The floor of a robot's 60 ml water tank must close an ABS tank body watertight for good, fasten it to the chassis and hold the filler; the yearly need is 50,000. From the far wheel's axis, the tank's foot is a sector between R24.5 and R55.7, from −109° to 24°, with 1.5 mm walls and a notch of R11.5 about (R26, 18°) for a gearbox. Screws of 2.6 mm come up from chassis posts at (R48.5, −114°), (R50, 29°) and (R49, −64°), a plug needs a 6.6 mm hole, 2.8 mm long, at (R48.5, −40°), and a foam gasket, 36 x 12.6 mm, 2 mm thick and pressed to 1.5 mm, bears on the underside round that hole. The gasket rings the well in the chassis through which a finger reaches the plug; both have their middle at (R48.4, −37°) and lie along the tangent there.

The base is ABS because the tank is, so the two can be welded, and no seal is left to age. It is a moulded plate 1.5 mm thick with the tank's outline. A tongue 1.1 mm wide and 1.2 mm high stands 0.1 mm inside the tank's wall and locates it for the weld. The weld is ultrasonic and needs a ridge to melt, which a plate that is flat where the tank's wall lands would not give it. A pointed ridge 0.3 mm high and 0.6 mm wide therefore runs all round, 0.75 mm inside the tank's outline, under the middle of the wall.

Two of the screws lie just outside the sector, so they go into ears with bosses 7 mm high. The third falls inside the tank. Its boss is closed on top with 1.5 mm of plastic, since it stands in the water. That screw is the one that matters for the gasket: it pulls the base down about 5 mm from the gasket's edge, where two ears alone would let the plate bow away.

The underside is flat round the filler for the foam to seal on. A collar 9 mm across thickens the plate there to 2.8 mm, which gives the plug its length to grip. Alone, the collar would stop 0.04 mm short of the tongue, and no mould can have steel so thin between them. That gap is therefore filled to the tongue's height, over 6 mm of the tongue's length. Beside the filling it is at least 0.95 mm wide, which leaves the steel thick enough.

CAD program (build123d, mm):

```python
"""Tank base."""

import math
from build123d import *

LOBE_R = 59.5  # the body's round ends
DRAFT = 1
TOP_Z = 63
SMALL_BOSS_D = 5.6
SMALL_PILOT = 2.1
TANK_Z, TANK_T, TANK_R, TANK_ANGLES = 27.5, 1.5, 24.5, (-109, 24)  # about the far axis
TANK_EDGE = [(55.7, TANK_Z + TANK_T), (55.5, 40.7), (49.7, 56.3), (44, 60)]  # radius, height
TANK_ROUND, TANK_KNEE_R = 2.3, 4  # outside, of its corners and of the bends in that edge; the inside has one wall less
TANK_NOTCH, TANK_NOTCH_R = (26, 18), 11.5  # round the gearbox
TANK_EARS, TANK_PILOT_L = [(48.5, -114), (50, 29)], 7
TANK_POST = (49, -64)  # a third screw, in a blind post beside the well, draws the tank down on the filler gasket
FILL_AT, FILL_X, FILL_D, FILL_L = (48.4, -37), -2.5, 6.6, 4  # the well's middle; the filler, along the well


def polar(radius, angle, x=0):
    return x + radius * math.cos(math.radians(angle)), radius * math.sin(math.radians(angle))


def slope(height, angle=DRAFT):
    return abs(height) * math.tan(math.radians(angle))


FILL_PLACE = Location((*polar(*FILL_AT), 0), (0, 0, FILL_AT[1] + 90))


def peg(d, z0, z1, draft=DRAFT, mode=Mode.ADD):
    """A round boss or hole, d across at z0, that narrows toward z1."""
    ends = (d / 2, d / 2 - slope(z1 - z0, draft))[:: 1 if z1 > z0 else -1]
    with Locations((0, 0, (z0 + z1) / 2)):
        return Cone(*ends, abs(z1 - z0), mode=mode) if draft else Cylinder(d / 2, abs(z1 - z0), mode=mode)


def bore(d, z0, z1, draft=0, lead=0):
    """A hole from its mouth at z0, with a lead-in chamfer."""
    peg(d, z0, z1, draft, Mode.SUBTRACT)
    if lead:
        peg(d + 2 * lead, z0, z0 + math.copysign(1.2 * lead, z1 - z0), 45, Mode.SUBTRACT)


def rib(length, width, z0, z1, draft=DRAFT, mode=Mode.ADD):
    """A drafted block, length x width at z0."""
    with BuildPart(mode=Mode.PRIVATE) as block:
        with BuildSketch(Plane.XY.offset(z0)):
            Rectangle(length, width)
        with BuildSketch(Plane.XY.offset(z1)):
            Rectangle(length - 2 * slope(z1 - z0, draft), width - 2 * slope(z1 - z0, draft))
        loft(ruled=True)
    add(block.part, mode=mode)


def section(points, plane=Plane.XZ):
    """A profile in that plane; a third number rounds that corner."""
    with BuildSketch(plane) as profile:
        Polygon(*[p[:2] for p in points], align=None)
        for x, z, *radius in points:
            if any(radius):
                fillet(profile.vertices().sort_by_distance((x, z, 0))[0], radius[0])
    return profile.sketch


def turned(points, arc=360, start=0):
    """That profile revolved about Z."""
    with BuildPart() as solid:
        revolve(section(points).rotate(Axis.Z, start).faces(), Axis.Z, arc)
    return solid.part


def tank_body(inset, z0):
    """The tank's outside, or its room, about the far wheel's axis."""
    edge = [(r - inset * k, z - inset * lift) for (r, z), k, lift in zip(TANK_EDGE, (1, 1, 0.85, 0.35), (0, 0.2, 0.65, 1))]
    top = edge[-1][1]
    with BuildPart() as body:
        add(turned([(TANK_R + inset, z0), (edge[0][0], z0), *[(*bend, TANK_KNEE_R - inset) for bend in edge[1:]], (TANK_R + inset + slope(top - z0), top)], TANK_ANGLES[1] - TANK_ANGLES[0] + 10, TANK_ANGLES[0] - 5))
        with Locations(polar(*TANK_NOTCH)):
            bore(2 * (TANK_NOTCH_R + inset + slope(top - z0)), top, z0, DRAFT)
        for angle, way in zip(TANK_ANGLES, (-1, 1)):
            with Locations(Rot(Z=angle) * Pos(LOBE_R / 2, way * (10 - inset - slope(top - z0)))):
                rib(LOBE_R + 10, 20, top, z0, mode=Mode.SUBTRACT)
        if inset < TANK_ROUND:  # all corners but those at the foot; the edge's bends are round already
            knees = body.edges().filter_by(GeomType.CIRCLE).filter_by(lambda arc: arc.radius > TANK_EDGE[-1][0] - TANK_KNEE_R)
            fillet(body.edges().filter_by_position(Axis.Z, z0 + 1, TOP_Z) - knees, TANK_ROUND - inset)
    return body.part


foot = TANK_Z + TANK_T
with BuildPart() as base:
    extrude(tank_body(0, foot).faces().sort_by(Axis.Z)[0], TANK_T)
    with BuildPart():  # tongue that locates the tank for welding
        extrude(tank_body(TANK_T + 0.1, foot).faces().sort_by(Axis.Z)[0], -1.2)
        extrude(tank_body(TANK_T + 1.2, foot).faces().sort_by(Axis.Z)[0], -1.2, mode=Mode.SUBTRACT)
    for (r, angle), end in zip(TANK_EARS, TANK_ANGLES):
        with PolarLocations(r, 1, (angle + end) / 2):
            rib(SMALL_BOSS_D, 5, TANK_Z, foot, 0)
        with Locations(polar(r, angle)):
            peg(SMALL_BOSS_D + 0.2, TANK_Z, TANK_Z + TANK_PILOT_L)
            bore(SMALL_PILOT, TANK_Z, TANK_Z + TANK_PILOT_L, lead=0.3)
    with Locations(polar(*TANK_POST)):  # closed on top, since it stands in the water
        peg(SMALL_BOSS_D + 0.2, TANK_Z, foot + TANK_PILOT_L)
        bore(SMALL_PILOT + 0.05, TANK_Z, TANK_Z + TANK_PILOT_L, 0.6, lead=0.3)
    with Locations(FILL_PLACE * Pos(X=FILL_X)):
        peg(FILL_D + 2.4, foot, TANK_Z + FILL_L - 1.2, 0)
        with Locations((0, -2.5)):  # fills the gap to the tongue, too thin for mould steel
            rib(6, 5, foot, foot + 1.2, 0)
        bore(FILL_D, TANK_Z, TANK_Z + FILL_L, lead=0.3)
    weld_line = tank_body(TANK_T / 2, foot).faces().sort_by(Axis.Z)[0].outer_wire()  # under the middle of the tank's wall
    with BuildSketch(Plane(weld_line @ 0, x_dir=(0, 0, 1), z_dir=weld_line % 0)):  # ridge that melts in the weld, 0.3 high; its root is sunk in the plate
        Polygon((0.3, 0), (-0.1, 0.4), (-0.1, -0.4), align=None)
    sweep(path=weld_line)

result = base.part
```
